A trim ring frames the start button on top of a household robot and hides the joint around it. We need 60,000 a year. Heights count from the top face of the casing's collar.
- The collar is 33.6 mm outside and 28.8 mm inside. Its top face has a gate scar at the rear, up to 0.5 mm high and 2.3 mm wide.
- A cover disc surrounds the collar. Its hole is 33.8 mm and its top lies at 0.7 mm.
- The button cap, 28.2 mm across, slides up and down through the ring by 0.7 mm. At rest its top is at 2.4 mm, and it should stand just proud of the ring.
- Fingers and dust cloths pass over it; it carries no other load.

Only looks and fit matter here, so this is a small ABS moulding in a contrasting colour, bonded to the collar.

A spigot 33.6 mm across and 0.7 mm deep drops into the disc's hole with 0.1 mm of play all round, which centres the ring. Above it a 35 mm brim covers the hole's edge by 0.6 mm. The 28.8 mm bore leaves the cap 0.3 mm on each side.

The brim's edge is 0.9 mm high, and from there the top slopes inward to 2.2 mm. The resting cap therefore stands 0.2 mm proud, and a cloth slides over without catching.

A notch 4 mm wide and 0.6 mm deep in the underside clears the gate scar, so the ring sits flat and no one has to trim the casing. The mould parts under the brim, and the gate is on the brim's edge.

The part in CadQuery (millimetres):

```python
"""Button ring."""

import cadquery as cq

GATE_ROOM = 0.6  # depth left free over a gate's vestige
DRAFT = 0.6
TOP_Z = 71.3
LID_Z = 70
LID_T = 2
RING_D = 35
RING_BORE = 28.8
RING_SPIGOT = 33.6
RING_Z = 73.5

seat, top = LID_Z + LID_T - TOP_Z, RING_Z - TOP_Z
ring = (
    cq.Workplane("XZ")
    .polyline([
        (RING_BORE / 2, 0),
        (RING_SPIGOT / 2, 0),
        (RING_SPIGOT / 2, seat),
        (RING_D / 2, seat),
        (RING_D / 2, seat + 0.9),
        (RING_BORE / 2 + 0.6, top),
        (RING_BORE / 2, top),
    ])
    .close()
    .revolve(360, (0, 0, 0), (0, 1, 0))
)

# clears the top shell's gate
gate = (
    cq.Workplane("XY")
    .center(0, -RING_D / 2)
    .rect(4, RING_D)
    .extrude(GATE_ROOM, taper=DRAFT)
)

result = ring.cut(gate)
```
